- Joins a gantry's travel guides to its lift and travel drive. Datum: centre of the four guide blocks; x along travel, y up.
- Behind: blocks 112 x 70 mm at (±100, ±90), each with M8 threads on a 50 mm square, 12 mm deep. The plate must hang on the upper pair without adjustment.
- In front: two upright cheeks, 20 mm thick, at x = -144 and 144.5, from y = -115 to 235; M10 threads at y = -95, 5, 115, 215; 8 mm dowels at -65 and 185.
- Travel drive: pinion axis (280, -10), 120 x 140 mm, withdrawn forwards; M10 screws at ±32, ±88 from it.
- Felt gear on an M10 axle at (186, -1); grease lines pass beside it.
- Top edge at 260 carries a cable arm, M8 at x = 0, ±100. Switch brackets: M6 on the back at (±170, 202) and on the left edge at y = 69.5, 87.5, 226.5 and 244.5. Below these, buffers 100 mm high, centred on y = 0, meet both side edges at the ends of travel.
- Load: 4.1 kN, 148 mm in front; 3.2 kN m in a hard stop.
- 20 a year.

The cheeks, the drive and the cable arm set the outline: 565 mm wide below, and 400 mm wide where it rises to 260 mm. I laser-cut it from 25 mm S235, which leaves room for threads in its edges.

Two seats, 3 mm deep, are milled in the back. The upper one's top wall rests on the upper blocks and sets the height. The others stand off, so the plate cannot jam between the two rails.

Some cheek screws fall behind the blocks. Their heads are sunk 11 mm below the seat's floor, and the cheeks go on first. The block screws enter from the front in 8 mm counterbores. That leaves 14 mm under the head and 11 mm of an M8 x 25 in the block.

The opening is 124 x 148 mm, 2 mm clear of the drive at each side and 4 mm above and below. Dowel holes are reamed for a press fit. A 20 mm hole lets the grease lines through. Cut edges are broken, and the plate is blackened.

The model, in build123d:

```python
"""Carriage plate. x and y are the brief's, but the plate lies on its back at z = 0: UP is its front, DOWN its back, and BACK its top edge."""

import math
from build123d import *

UP, DOWN, FRONT, BACK, RIGHT, LEFT = (0, 0, 1), (0, 0, -1), (0, -1, 0), (0, 1, 0), (1, 0, 0), (-1, 0, 0)
HANGING = (Align.CENTER, Align.CENTER, Align.MAX)


def both(size, middle=0):
    return middle - size, middle + size


def grid(xs, ys, z):
    return [(x, y, z) for x in xs for y in ys]


def row(count, pitch):
    return [(k - (count - 1) / 2) * pitch for k in range(count)]


PITCH = {4: 0.7, 5: 0.8, 6: 1, 8: 1.25, 10: 1.5, 12: 1.75, 16: 2}
TAP_DRILL = {4: 3.3, 5: 4.2, 6: 5, 8: 6.8, 10: 8.5, 12: 10.2, 16: 14}
CLEAR = {4: 4.5, 5: 5.5, 6: 6.6, 8: 9, 10: 11, 12: 13.5, 16: 17.5}
SINK = {8: (15, 9), 10: (18, 11), 12: (19, 16)}  # counterbore: diameter, depth
RUN_OUT = 3  # pitches drilled past a blind thread
LEAD_IN = 0.5
EDGE_BREAK = 0.5
DOWEL_PRESS = 7.97
LIFT = (-50, 550)
LIFT_TRIP = 20
CAP_T = 25
CAP_Z = 2550
BEAM_D = 180
BEAM_H = 260
BEAM_Z = CAP_Z + 2 * CAP_T + BEAM_H / 2
BEAM_FACE = -BEAM_D / 2
SEAT_T = 20
SEAT_Y = BEAM_FACE - SEAT_T
GUIDE_35 = (34, 29, 70, 112, 55, 50, 12)
X_RAIL_HALF = 90
X_BLOCKS = grid(both(100), both(X_RAIL_HALF), 0)
MODULE = 3
PINION_TEETH = 24
TOOTH_PITCH, PINION_R = math.pi * MODULE, MODULE * PINION_TEETH / 2
PINION_X, PINION_Z = 280, -10  # on the carriage
FELT_TEETH = 18
FELT_R = MODULE * FELT_TEETH / 2
FELT_X, FELT_Z = PINION_X - 10 * TOOTH_PITCH, PINION_Z + PINION_R - FELT_R
RELIEF, SEAT_PLAY, SEAT_CORNER = 3, 2, 5.5  # the blocks' milled seats: depth, play across the block, corner radius; only the upper seat has a datum wall
CAR_T, CAR_LEFT, CAR_RIGHT, CAR_HALF, CAR_TOP, CAR_CORNER = 25, -200, 365, 140, 260, 12
CAR_BACK = SEAT_Y - GUIDE_35[4] + RELIEF
CAR_OPENING = (124, 148)
CAR_SEAT = (2 * (X_BLOCKS[-1][0] + 62), GUIDE_35[2] + SEAT_PLAY)
CAR_SEAT_Y = (-X_RAIL_HALF, X_RAIL_HALF - SEAT_PLAY / 2)  # the plate hangs on the upper blocks by its datum wall
CAR_BLOCK_SINK = (SINK[8][0], 8)
CAR_FELT_TAP = (FELT_X, FELT_Z, CAR_T)
CAR_LINE_HOLE, CAR_LINE_D = (178, 38, CAR_T), 20  # grease lines pass through it
CAR_BLOCK_HOLES = [p for x, y, _ in X_BLOCKS for p in grid(both(GUIDE_35[5] / 2, x), both(GUIDE_35[5] / 2, y), CAR_T)]
MOUNT_EAR = 14
MOUNT_Z = 5
MOUNT_SEAT = MOUNT_Z - CAR_T
MOUNT_FRONT = MOUNT_SEAT - MOUNT_EAR
MOUNT_SLOTS = grid(both(32), both(88), MOUNT_FRONT)
CAR_MOUNT_TAPS = [(PINION_X + x, PINION_Z + y, CAR_T) for x, y, _ in MOUNT_SLOTS]
SADDLE_W = 276
SADDLE_H = 400
SADDLE_Z = BEAM_Z + CAR_TOP - SADDLE_H / 2
CHEEK_T = 20
CHEEK_REBATE = 4
SHIM_T = 0.5  # the cheeks hold the lift's saddle between them: it rests against the left one, and a shim fills the gap at the right one
CHEEK_X = both((SADDLE_W + SHIM_T + CHEEK_T) / 2 - CHEEK_REBATE, SHIM_T / 2)
CHEEK_TAPS, CHEEK_DOWELS = grid(both(155) + both(55), [0], CHEEK_T / 2), grid(both(125), [0], CHEEK_T / 2)
CAR_CHEEK_HOLES, CAR_DOWELS = (grid(CHEEK_X, [SADDLE_Z - BEAM_Z + p[0] for p in holes], CAR_T) for holes in (CHEEK_TAPS, CHEEK_DOWELS))
DOG_BAR = (85, 22)
Z_DOGS = (2211, 3013)
SHEET_T = 4
SHELF_Z = 2902
SHELF_HOLES = [(x, SHEET_T, 30) for x in both(170)]
FLAG_LEG = (58, 205)
FLAG_RISE = 25
FLAG_Z = (Z_DOGS[0] + DOG_BAR[0] / 2 + LIFT[1] - LIFT_TRIP, Z_DOGS[1] - DOG_BAR[0] / 2 + LIFT[0] + LIFT_TRIP)
FLAG_HOLES = [(x, FLAG_LEG[1] - CAR_T / 2, SHEET_T) for x in both(9, FLAG_RISE)]
BRIDGE_T = 6
BRIDGE_HOLES = grid(row(3, 100), [CAR_BACK - CAR_T / 2], BRIDGE_T)
CAR_TOP_TAPS = [(x, CAR_TOP, CAR_T / 2) for x, _, _ in BRIDGE_HOLES]
CAR_FLAG_TAPS = [(CAR_LEFT, z + u - BEAM_Z, CAR_T / 2) for z in FLAG_Z for u, _, _ in FLAG_HOLES]
CAR_SHELF_TAPS = [(x, SHELF_Z + z - BEAM_Z, 0) for x, _, z in SHELF_HOLES]
BRIDGE_THREAD, FLAG_THREAD = 17, 15


def at(x, y, z, facing=UP, turn=0):
    """A place whose z points along facing."""
    across = {BACK: LEFT, RIGHT: BACK, LEFT: FRONT}.get(facing, RIGHT)
    return Location(Plane((x, y, z), across, facing)) * Rot(0, 0, turn)


def on(places, points, facing=UP):
    """The points of a piece, on each of its copies."""
    return [place * at(*point, facing) for place in places for point in points]


def level(points, z):
    return [(x, y, z) for x, y, _ in points]


def drilled(points, d, depth, facing=UP):
    with Locations(*on([Location()], points, facing)):
        Cylinder(d / 2, depth, align=HANGING, mode=Mode.SUBTRACT)


def tapped(points, d, depth, facing=UP):
    """Blind threads, with the tap drill's run-out."""
    drilled(points, d, depth, facing)
    drilled(points, TAP_DRILL[d], depth + RUN_OUT * PITCH[d], facing)


def eased(points, d, facing=UP, width=LEAD_IN):
    """Lead-in chamfers on the mouths of holes."""
    with Locations(*on([Location()], points, facing)):
        Cone(d / 2, d / 2 + width, width, align=HANGING, mode=Mode.SUBTRACT)


def flat_edges(part):
    """The edges of a plate's top and underside."""
    return part.faces().filter_by(Plane.XY).edges()


def milled_seats(seats, z):
    """Shallow pockets about the height z, each given by its centre and its size."""
    with BuildSketch(Plane.XY.offset(z)) as outline:
        for centre, size in seats:
            with Locations(centre):
                RectangleRounded(*size, SEAT_CORNER)
    extrude(outline.sketch, RELIEF, both=True, mode=Mode.SUBTRACT)


def carriage_outline():
    with BuildSketch() as outline:
        Polygon((CAR_LEFT, -CAR_HALF), (CAR_RIGHT, -CAR_HALF), (CAR_RIGHT, CAR_HALF), (-CAR_LEFT, CAR_HALF), (-CAR_LEFT, CAR_TOP), (CAR_LEFT, CAR_TOP), align=None)
        fillet(outline.vertices(), CAR_CORNER)
        with Locations((PINION_X, PINION_Z)):
            RectangleRounded(*CAR_OPENING, CAR_CORNER, mode=Mode.SUBTRACT)  # the whole travel drive comes out through it
    return outline.sketch


with BuildPart() as part:
    extrude(carriage_outline(), CAR_T)
    chamfer(flat_edges(part), EDGE_BREAK)
    milled_seats([((0, y), CAR_SEAT) for y in CAR_SEAT_Y], 0)
    drilled(CAR_MOUNT_TAPS + [CAR_FELT_TAP], 10, CAR_T)
    drilled([CAR_LINE_HOLE], CAR_LINE_D, CAR_T)
    drilled(CAR_BLOCK_HOLES, CLEAR[8], CAR_T)
    drilled(CAR_BLOCK_HOLES, *CAR_BLOCK_SINK)
    drilled(CAR_CHEEK_HOLES, CLEAR[10], CAR_T)
    drilled(level(CAR_CHEEK_HOLES, 0), SINK[10][0], SINK[10][1] + RELIEF, DOWN)
    drilled(CAR_DOWELS, DOWEL_PRESS, CAR_T)
    eased(CAR_DOWELS, DOWEL_PRESS)
    drilled(CAR_SHELF_TAPS, 6, CAR_T, DOWN)
    tapped(CAR_TOP_TAPS, 8, BRIDGE_THREAD, BACK)
    tapped(CAR_FLAG_TAPS, 6, FLAG_THREAD, LEFT)

result = part.part
```
